The arrow of a weather vane carries a cast rooster and turns on a pin at the mast's top. It should be 500 to 650 mm long, point into the wind, start at 2.5 m/s and nearly balance on the pin.

Heights are from the mast's top, x runs forward from the pin.
- A closed plastic liner, 13.58 mm across and 50 mm long, sits in the arrow with its mouth at 3 mm. It is pressed in from below, and its closed end has a short lead-in.
- An M4 x 8 button screw from the side, at 39 mm, passes through the liner. Its tip must end 4 mm from the axis.
- The rooster stands on a flat at 62.5 mm, from x = -67 to 44. Its M4 screws come down at x = -56 and 33 and reach 7 mm below the flat.

In a gust the rooster takes 30 N sideways, 140 mm above the arrow's shaft. All weathers; 400 a year.

To turn into the wind, the arrow needs its area behind the pin; to balance, it needs weight ahead. So the tail is broad and thin, 71 mm high and 3.2 mm thick between its ribs, while the head is 42 mm thick at its ridge. Balance matters because tipping presses the liner against the pin and adds friction.

I cast it flat in sand, in A356, with drafted edges. It comes out 573 mm long, and the tail's rim and barbs stiffen the thin plate.

A 14 mm shaft meets a 20 mm hub, with a boss 31 mm across at its foot and two 11 mm braces. The socket is reamed to 13.5 mm, so the liner sits 0.08 mm tight. It opens downward and sheds rain.

The keeper's pad is faced 12 mm from the axis, which puts the 8 mm screw's tip at 4 mm. The rooster's pad is linished flat, with M4 threads 9.5 mm deep for the 7 mm that enter. Enamel covers the rest.

The part in FreeCAD (millimetres):

```python
"""Arrow. The origin is on the shaft's axis, 55 mm above the mast's top; x runs forward and y up."""

import FreeCAD as App
import Part
from FreeCAD import Vector
from math import radians, sin, tan

DRAFT = 8  # on the edges of tail and head
SLOPE = 0.05  # draft of shoulders and ends, as rise over run
STOCK = 2  # sizes the cuts that face the two pads; the metal they take off is SEAT_STOCK
POINT = 118  # drill point
LEAD = 0.5  # lead-in on ends that go into a hole, three times as long
SOCKET_D = 13.5
LINER_L = 50
KEEPER_DROP = 16
KEEPER_PAD_D = 11
KEEPER_SEAT = 12
POINT_X, TAIL_X, SHAFT_D = 258, -316, 14
HEAD_L, HEAD_W, HEAD_T, HEAD_EDGE_T = 82, 56, 42, 14  # a thick head and a thin tail balance the vane on its pin
TAIL_L, TAIL_W, TAIL_T, TAIL_SWEEP = 140, 71, 3.2, 25
BARBS, BARB_PITCH, BARB_W, BARB_T, RIM_W, RIM_T = 10, 11.5, 11, 5, 4, 5.5
HUB_D, HUB_DROP, BOSS_D, BOSS_H = 20, 52, 31, 18
BRACE_D, BRACE_X, BRACE_DROP = 11, 65, 42
SEAT_X0, SEAT_X1, SEAT_Y, SEAT_W = -67, 44, 7.5, 13
SEAT_STOCK = 0.4  # linished off the rooster's seat and the keeper's pad
SCREW_X = (-56, 33)
SCREW_D = 4
SCREW_CORE_D, SCREW_THREAD_L, SCREW_DRILL_L = 3.3, 9.5, 11.5
SOCKET_L = LINER_L - LEAD / tan(radians(POINT / 2))  # the liner's lead-in seats in the drilled point


def point_length(d):
    return d / 2 / tan(radians(POINT / 2))


def blind_hole(d, depth):
    """A drilled hole along +z, with the drill's point."""
    bore = Part.makeCylinder(d / 2, depth + 1, Vector(0, 0, -1))
    return bore.fuse(Part.makeCone(d / 2, 0, point_length(d), Vector(0, 0, depth)))


def polygon(points):
    return Part.makePolygon(points + points[:1])


def join_arcs(arcs):
    """A closed wire of three-point arcs with straight lines between them."""
    edges = []
    for arc, following in zip(arcs, arcs[1:] + arcs[:1]):
        edges.append(Part.Arc(*arc).toShape())
        edges.append(Part.makeLine(arc[2], following[0]))
    return Part.Wire(edges)


def rounded(points, radius, inset):
    """A counter-clockwise polygon with round corners, then moved inwards by inset."""
    arcs = []
    for before, corner, after in zip(points[-1:] + points[:-1], points, points[1:] + points[:1]):
        back = (before - corner).normalize()
        ahead = (after - corner).normalize()
        middle = (back + ahead).normalize()
        half = middle.getAngle(ahead)
        centre = corner + middle * (radius / sin(half))
        start = corner + back * (radius / tan(half))
        end = corner + ahead * (radius / tan(half))
        # outer corners get tighter, inner ones wider
        turn = 1 if ahead.cross(back).z > 0 else -1
        scale = 1 - turn * inset / radius
        arcs.append([centre + (p - centre) * scale for p in (start, centre - middle * radius, end)])
    return join_arcs(arcs)


def plaque(outline, thick, edge):
    """A flat casting, drafted both ways from the parting plane, with round edges."""
    top = outline(thick / 2 * tan(radians(DRAFT))).translated(Vector(0, 0, thick / 2))
    half = Part.makeLoft([outline(0), top], True, True)
    rim_edges = [e for e in half.Edges if all(v.Z > thick / 2 - 0.01 for v in e.Vertexes)]
    half = half.makeFillet(edge, rim_edges)
    return half.fuse(half.mirror(Vector(0, 0, 0), Vector(0, 0, 1))).removeSplitter()


def cast_arrow():
    head_x, fork_x, root_x = POINT_X - HEAD_L, TAIL_X + TAIL_SWEEP, TAIL_X + TAIL_L

    def head(inset):
        points = [Vector(POINT_X + 6, 0), Vector(head_x - 2, HEAD_W / 2 + 2), Vector(head_x + 5, 0),
                  Vector(head_x - 2, -HEAD_W / 2 - 2)]
        return rounded(points, 3, inset)

    def tail(inset):
        points = [Vector(fork_x, 0), Vector(TAIL_X - 2, -TAIL_W / 2), Vector(root_x - TAIL_SWEEP, -TAIL_W / 2),
                  Vector(root_x + 6, 0), Vector(root_x - TAIL_SWEEP, TAIL_W / 2), Vector(TAIL_X - 2, TAIL_W / 2)]
        return rounded(points, 2.5, inset)

    def rim(inset):
        x0, x1 = TAIL_X + 1 + RIM_W / 2, root_x - TAIL_SWEEP - RIM_W / 2
        y, r = (TAIL_W - RIM_W) / 2 - 0.5, RIM_W / 2 - inset
        return join_arcs([[Vector(x1, y - r), Vector(x1 + r, y), Vector(x1, y + r)],
                          [Vector(x0, y + r), Vector(x0 - r, y), Vector(x0, y - r)]])

    barbs = plaque(rim, RIM_T, 1)
    slant = Vector(-TAIL_SWEEP - 1, (TAIL_W - RIM_W) / 2 - 0.5, 0)
    for k in range(BARBS):
        centre = Vector(fork_x + 2 + (k + 0.5) * BARB_PITCH, 0, 0)
        ellipse = Part.Ellipse(centre + Vector(BARB_W / 2, 0, 0), centre + Vector(0, 0, BARB_T / 2), centre)
        barbs = barbs.fuse(Part.Face(Part.Wire(ellipse.toShape())).extrude(slant))
    barbs = barbs.fuse(barbs.mirror(Vector(0, 0, 0), Vector(0, 1, 0))).removeSplitter()

    arrow = plaque(tail, TAIL_T, 1).fuse(barbs)

    # shaft, running on as the tail's quill
    profile = polygon([Vector(fork_x + 1, 0), Vector(head_x + 12, 0), Vector(head_x + 7.5, SHAFT_D / 2 + 5.5),
                       Vector(head_x, SHAFT_D / 2), Vector(root_x, SHAFT_D / 2), Vector(root_x - 10, 4.8),
                       Vector(fork_x + 4, 3.8)])
    shaft = Part.Face(profile).revolve(Vector(0, 0, 0), Vector(1, 0, 0), 360)
    arrow = arrow.fuse(shaft).fuse(plaque(head, HEAD_EDGE_T, 1.5))

    # the head's ridge
    sections = []
    for x, width, thick in ((head_x + 4.5, 10, HEAD_EDGE_T + 1), (head_x + 8, HEAD_W - 7, HEAD_T), (POINT_X - 8, 5, HEAD_EDGE_T - 0.5)):
        corners = [Vector(x, side * y, side * z) for side in (1, -1)
                   for y, z in ((width / 2, 1 - HEAD_EDGE_T / 2), (width / 2, HEAD_EDGE_T / 2 - 1), (0, thick / 2))]
        sections.append(polygon(corners))
    arrow = arrow.fuse(Part.makeLoft(sections, True, True))

    profile = polygon([Vector(0, -HUB_DROP), Vector(BOSS_D / 2, SLOPE * BOSS_D / 2 - HUB_DROP),
                       Vector(BOSS_D / 2, BOSS_H - HUB_DROP - 2), Vector(HUB_D / 2, BOSS_H - HUB_DROP + 2),
                       Vector(HUB_D / 2, 0), Vector(0, 5)])
    hub = Part.Face(profile).revolve(Vector(0, 0, 0), Vector(0, 1, 0), 360)
    circles = [e for e in hub.Edges if len(e.Vertexes) == 1 and e.Vertexes[0].X > 1]
    arrow = arrow.fuse(hub.makeFillet(3, circles))

    keeper_h = KEEPER_SEAT + SEAT_STOCK
    keeper_pad = Part.makeCone(KEEPER_PAD_D / 2, KEEPER_PAD_D / 2 + 1, keeper_h, Vector(0, -KEEPER_DROP, -keeper_h))
    arrow = arrow.fuse(keeper_pad)

    for side in (1, -1):
        way = Vector(side * BRACE_X, BRACE_DROP, 0)
        brace = Part.makeCylinder(BRACE_D / 2, way.Length, Vector(0, -BRACE_DROP, 0), way)
        arrow = arrow.fuse(brace)

    # pad for the rooster
    sections = []
    middle = (SEAT_X0 + SEAT_X1) / 2
    for z in (-SEAT_W / 2, 0, SEAT_W / 2):
        inset = abs(z) * tan(radians(3))
        top = SEAT_Y + SEAT_STOCK - inset
        foot_half = (SEAT_X1 - SEAT_X0 + 6) / 2 - inset / sin(radians(65))
        top_half = foot_half - top / tan(radians(65))
        sections.append(polygon([Vector(middle - foot_half, 0, z), Vector(middle + foot_half, 0, z),
                                 Vector(middle + top_half, top, z), Vector(middle - top_half, top, z)]))
    seat = Part.makeLoft(sections, True, True)
    return arrow.fuse(seat).removeSplitter()


arrow = cast_arrow()
arrow = arrow.cut(
    Part.makeBox(SEAT_X1 - SEAT_X0 + 10, 2 * STOCK, 2 * SEAT_W, Vector(SEAT_X0 - 5, SEAT_Y, -SEAT_W))
)
for x in SCREW_X:
    mouth = Vector(x, SEAT_Y, 0)
    core = blind_hole(SCREW_CORE_D, SCREW_DRILL_L).rotated(Vector(0, 0, 0), Vector(1, 0, 0), 90)
    arrow = arrow.cut(core.translated(mouth))
    arrow = arrow.cut(Part.makeCylinder(SCREW_D / 2, SCREW_THREAD_L, mouth, Vector(0, -1, 0)))
socket = blind_hole(SOCKET_D, SOCKET_L).rotated(Vector(0, 0, 0), Vector(1, 0, 0), -90)
arrow = arrow.cut(socket.translated(Vector(0, -HUB_DROP, 0)))
arrow = arrow.cut(
    Part.makeCylinder(KEEPER_PAD_D / 2 + 1, STOCK, Vector(0, -KEEPER_DROP, -KEEPER_SEAT - STOCK))
)
arrow = arrow.cut(Part.makeCylinder(SCREW_D / 2, KEEPER_SEAT, Vector(0, -KEEPER_DROP, -KEEPER_SEAT)))

result = arrow.removeSplitter()
Part.show(result)
```
